Design the face of a two-stick toy transmitter, within 130 x 115 mm; 100,000 a year. In mm from the seam's centre, x right, y up the face, z toward the user: the sticks pivot at x ±33, y 0, z 9, and swing 25 degrees, the left one only up and down, the right one only sideways, each with a ball-shaped skirt of 14.8 radius that reaches 72 degrees from its axis. A button, 8.2 across with a 10.4 flange below, ends at z 16 at y −1.8; a 5 mm lamp sits at y 14.4. The board's face lies at z 2.5, with 2.2 mm thread-forming screws at x ±17, y ±14.5. The same screws close the rear shell at (±27, 23) and (±43, −31); its lip is 1.2 high. An aerial stub, with a barrel 11 across and 6.2 long from y 23.4 and a rod 8.6 across, is held between the shells. Children drop it.

Drops and a good surface point to ABS, with a wall of 1.8 mm. The face is 13 mm deep and bulges, which stiffens it without ribs.

Each stick gets a dome of 17.2 mm outer radius around its pivot. Inside, 0.6 mm remains to the skirt. The window is a rounded square of about 20 mm, whose sides lie some 41 degrees from the axis. With the stick at full throw, the skirt's edge is still at 72 − 25 = 47 degrees. The window's corners lie at about 47.5 degrees, but each stick swings along one axis only, and toward the corners the edge is still at about 53 degrees, so no gap opens.

The button's hole is about 9 mm wide, smaller than its flange, so the button can't fall out. A raised ring lets it stand only 1 mm proud, against accidental presses. Eight bosses take the screws directly and save inserts. Three walls form half a cradle for the stub's barrel, which the rear shell closes. All of this leaves the mould in one straight pull.

CAD program (build123d, mm):

```python
"""Front shell."""

import functools
import math
from build123d import *

DRAFT = 2  # degrees, of the stick windows
WALL, FACE_Z, BACK_Z = 1.8, 13, -21
CASE = [
    (15, 29.3, 15, 26.5, 15, 24), (25, 30.8, 23, 27.8, 23, 24.8), (35.5, 29, 29, 26, 30, 23.3), (42, 24, 32.5, 21, 34.5, 19),
    (46.5, 15.5, 34.5, 12.5, 37, 12), (52, 2.5, 37.5, 0.5, 39.5, 1), (56, -11, 39.5, -10, 42, -10), (57.5, -25, 41, -19, 43.5, -21),
    (55.5, -40, 41.5, -25.5, 44, -31), (51, -48.3, 40.5, -29, 43.3, -36), (45.5, -50.3, 38.5, -30.2, 41.3, -37), (39.5, -47, 35, -29.7, 38, -35),
    (32.5, -39.8, 29.5, -28.2, 30.5, -30), (24, -35.5, 22, -27.6, 22, -28), (12, -34.6, 11, -27.5, 11, -27.5), (0, -34.5, 0, -27.5, 0, -27.5),
]
BROW = [(0, 31.8, 0, 29, 0, 26.5), (8, 31.2, 8, 28.4, 8, 25.9), CASE[0]]
LIP, LIP_INSET = 1.2, 1.05
SEAM_WIDTH, SEAM_DEPTH = 0.6, 0.4
BROW_SEAM = [(0, 10), (4, 10.8), (8, 14), (15.5, 21.5), (24, 26.6), (26.5, 28.4), (27.3, 32)]  # its ends run square down the top wall
PANEL_SEAM = [(0, 7), (4.5, 8), (8.3, 9.4), (11.5, 7), (12.2, 2), (13.3, -5), (16.8, -12), (22.5, -17.5), (24.8, -21.5), (22.5, -25.3), (16, -25.8),
              (8, -25.8), (0, -25.8)]
GRIP_SEAM = [(58, -11), (50, -13.3), (44.5, -20), (40, -30), (33, -43.5)]
STICK_X = 33
PIVOT_Z = 9
DOME_R, WINDOW, WINDOW_CORNER = 17.2, 20, 7
STICKS = [(-STICK_X, 0), (STICK_X, 90)]  # x and turn of the throttle and the steering module
BUTTON_AT, BUTTON_D, BUTTON_TOP, RING_D, RING_HIGH = (0, -1.8), 8.2, 16, 13, 2
LAMP_AT = (0, 14.4)
LAMP_D = 5
STUB_D = 8.6
STUB_BARREL_D, STUB_BARREL_Y, STUB_BARREL = 11, 23.4, 6.2  # lies in a cradle between the shells
BOARD_Z = 2.5
BOARD_SCREWS = [(x, y) for x in (-17, 17) for y in (-14.5, 14.5)]
CASE_SCREWS = [(s * x, y) for s in (-1, 1) for x, y in ((27, 23), (43, -31))]
PILOT_D = 1.7
BOSS_D = 4.6


def tan(degrees):
    return math.tan(math.radians(degrees))


def closed(*edges):
    """The face inside a run of curves, whose gaps are closed by straight lines."""
    gaps = [Edge.make_line(a @ 1, b @ 0) for a, b in zip(edges, [*edges[1:], edges[0]]) if (a @ 1 - b @ 0).length > 1e-6]
    return Face(Wire([*edges, *gaps]))


def lofted(sections, ruled=False):
    with BuildPart() as body:
        loft(sections, ruled=ruled, clean=False)
    return body.part


def ribbon(points, width, ring=False):
    """A narrow band along a smooth curve through the points."""
    line = Edge.make_spline([Vector(p) for p in points], periodic=ring)
    count = 3 * len(points)
    steps = [k / count for k in range(count + (not ring))]
    sides = [Edge.make_spline([line @ t + (line % t).cross(Vector(0, 0, way * width / 2)) for t in steps[::way]], periodic=ring) for way in (1, -1)]
    if not ring:
        return closed(*sides)
    inner, outer = sorted(sides, key=lambda side: side.length)
    return Face(Wire([outer]), [Wire([inner])])


def pocket(centre, size, start, end, radius=1.0, draft=DRAFT):
    """A drafted block with round corners: size at height start, narrowing toward height end."""
    less = 2 * abs(end - start) * tan(draft)
    with BuildPart() as block:
        for z, cut in ((start, 0), (end, less)):
            with BuildSketch(Plane.XY.offset(z)), Locations(centre):
                if radius:
                    RectangleRounded(size[0] - cut, size[1] - cut, radius)
                else:
                    Rectangle(size[0] - cut, size[1] - cut)
        loft(ruled=True)
    return block.part


def peg(centre, d, start, end, draft=1.0):
    """A drafted pin or hole: d at height start, narrowing toward height end."""
    with BuildPart() as pin:
        with BuildSketch(Plane.XZ):
            Polygon((0, start), (d / 2, start), (d / 2 - abs(end - start) * tan(draft), end), (0, end), align=None)
        revolve(axis=Axis.Z)
    return Pos(*centre) * pin.part


def both_sides(shape):
    return [shape, shape.mirror(Plane.YZ)]


def case_outline(z, side=1, roll=0.0, inset=0.0):
    """The case's outline at height z, where its wall has rolled over by that angle from the seam toward the face (side 1) or the back (side -1)."""
    sin, cos = math.sin(math.radians(roll)), math.cos(math.radians(roll))
    share, first = 0.96 * (1 - cos) + 0.04 * sin, 2 if side > 0 else 4
    flip = lambda rows: [[-v if k % 2 == 0 else v for k, v in enumerate(row)] for row in rows]
    runs = []
    for rows in (flip(BROW[:0:-1]) + BROW, CASE + flip(CASE[-2::-1])):
        seam = Edge.make_spline([Vector(*row[:2]) for row in rows], parameters=list(range(len(rows))))
        run = []
        for row in rows:
            rim, edge = Vector(*row[:2]), Vector(*row[first:first + 2])
            inward = Vector(0, -1) if abs(rim.X) == CASE[0][0] else seam.tangent_at(rim).cross(Vector(0, 0, 1))
            run.append(rim + (edge - rim) * share + inward * (inset * cos + 0.4 * sin) + Vector(0, 0, z))
        runs.append(Edge.make_spline(run, parameters=list(range(len(run)))))
    brow, rest = runs
    return closed(brow, rest.trim(0, 0.5), rest.trim(0.5, 1))


@functools.cache
def pillow(side, inset=0.0):
    """The front (1) or the rear (-1) of the case as a solid, or what lies inset inside it."""
    start = (0 if side > 0 else LIP) - side * inset / 2
    end = (FACE_Z if side > 0 else BACK_Z) - side * inset
    return lofted([case_outline(start + (end - start) * math.sin(math.radians(roll)), side, roll, inset) for roll in range(0, 81, 10)][:-1]
                  + [case_outline(start + (end - start) * 0.985, side, 80, inset), case_outline(end, side, 88, inset)])


def dome(radius, low):
    """The round housing of a stick."""
    with BuildPart() as housing:
        with BuildSketch(Plane.XZ):
            with BuildLine():
                Polyline((0, PIVOT_Z + radius), (0, low), (radius + (PIVOT_Z - low) * tan(2), low), (radius, PIVOT_Z))
                RadiusArc((radius, PIVOT_Z), (0, PIVOT_Z + radius), -radius)
            make_face()
        revolve(axis=Axis.Z)
    return Rot(0, 0, 90) * housing.part


def domes(radius, low):
    return [Pos(x, 0) * dome(radius, low) for x, _ in STICKS]


def face_seams():
    """Grooves round the brow, the middle panel and the grips."""
    across = lambda half: [(-x, y) for x, y in half[:0:-1]] + half
    with BuildSketch() as lines:
        add(ribbon(across(BROW_SEAM), SEAM_WIDTH))
        add(both_sides(ribbon(GRIP_SEAM, SEAM_WIDTH)))
        add(ribbon(across(PANEL_SEAM)[1:], SEAM_WIDTH, True))
    with BuildPart() as grooves:
        extrude(Pos(0, 0, -1) * lines.sketch, amount=FACE_Z + 2, dir=(0, 0, 1))
        add(pillow(1, SEAM_DEPTH), mode=Mode.SUBTRACT)
    return grooves.part


def stub_seat():
    """The room of the antenna stub, between the shells."""
    with BuildPart() as seat:
        with BuildSketch():
            low, high, barrel = STUB_BARREL_Y - 0.1, STUB_BARREL_Y + STUB_BARREL + 0.1, STUB_BARREL_D / 2 + 0.1
            Polygon((0, low - 3), (2.5, low - 3), (2.5, low), (barrel, low), (barrel, high), (STUB_D / 2 + 0.1, high), (STUB_D / 2 + 0.1, 35), (0, 35),
                    align=None)
        revolve(axis=Axis.Y)
    return Rot(0, 90, 0) * seat.part


def stub_cradle(side):
    """Three walls that run into the case's: they bear the stub's barrel and back its end."""
    floor, middle = FACE_Z if side > 0 else BACK_Z, (0, STUB_BARREL_Y + 6)
    with BuildPart() as cradle:
        add(pocket(middle, (9, 14.8), floor, 0, 0, 0.5))
        add(pocket(middle, (6, 11), 0, floor, 0, 0.5), mode=Mode.SUBTRACT)
    return cradle.part


@functools.cache
def make_front_shell():
    with BuildPart() as inside:
        add([peg(at, BOSS_D + 0.4, FACE_Z, BOARD_Z) for at in BOARD_SCREWS])
        add([peg(at, BOSS_D + 0.5, FACE_Z, 0) for at in CASE_SCREWS])
        add(stub_cradle(1))
        add(pillow(1, WALL / 2), mode=Mode.INTERSECT)
    with BuildPart() as shell:
        add(pillow(1))
        add(face_seams(), mode=Mode.SUBTRACT)
        add(domes(DOME_R, 3))
        with BuildSketch(Plane.XZ.offset(-BUTTON_AT[1])):  # the ring round the button
            Polygon((0, FACE_Z - 1), (RING_D / 2, FACE_Z - 1), (RING_D / 2, FACE_Z + 0.4), (RING_D / 2 - 1, FACE_Z + RING_HIGH - 0.4),
                    (RING_D / 2 - 1.7, FACE_Z + RING_HIGH), (0, FACE_Z + RING_HIGH), align=None)
        revolve(axis=Axis((*BUTTON_AT, 0), (0, 0, 1)))
        add(pillow(1, WALL), mode=Mode.SUBTRACT)
        add(domes(DOME_R - WALL, -1), mode=Mode.SUBTRACT)
        add([pocket((x, 0), (WINDOW + 0.7, WINDOW + 0.7), PIVOT_Z + DOME_R + 1, PIVOT_Z + 8, WINDOW_CORNER) for x, _ in STICKS], mode=Mode.SUBTRACT)
        add([peg(BUTTON_AT, BUTTON_D + 0.9, BUTTON_TOP, FACE_Z - 3), peg(LAMP_AT, LAMP_D + 0.4, FACE_Z + 1, FACE_Z - 3)], mode=Mode.SUBTRACT)
        extrude(case_outline(-1, inset=LIP_INSET - 0.1), amount=LIP + 1.2, dir=(0, 0, 1), mode=Mode.SUBTRACT)  # takes the rear shell's lip
        add(inside.part)
        add([peg(at, PILOT_D + 0.05, BOARD_Z, FACE_Z - WALL, 0.5) for at in BOARD_SCREWS], mode=Mode.SUBTRACT)
        add([peg(at, PILOT_D + 0.05, 0, FACE_Z - WALL, 0.5) for at in CASE_SCREWS], mode=Mode.SUBTRACT)
        add(stub_seat(), mode=Mode.SUBTRACT)
    return shell.part


result = make_front_shell()
```
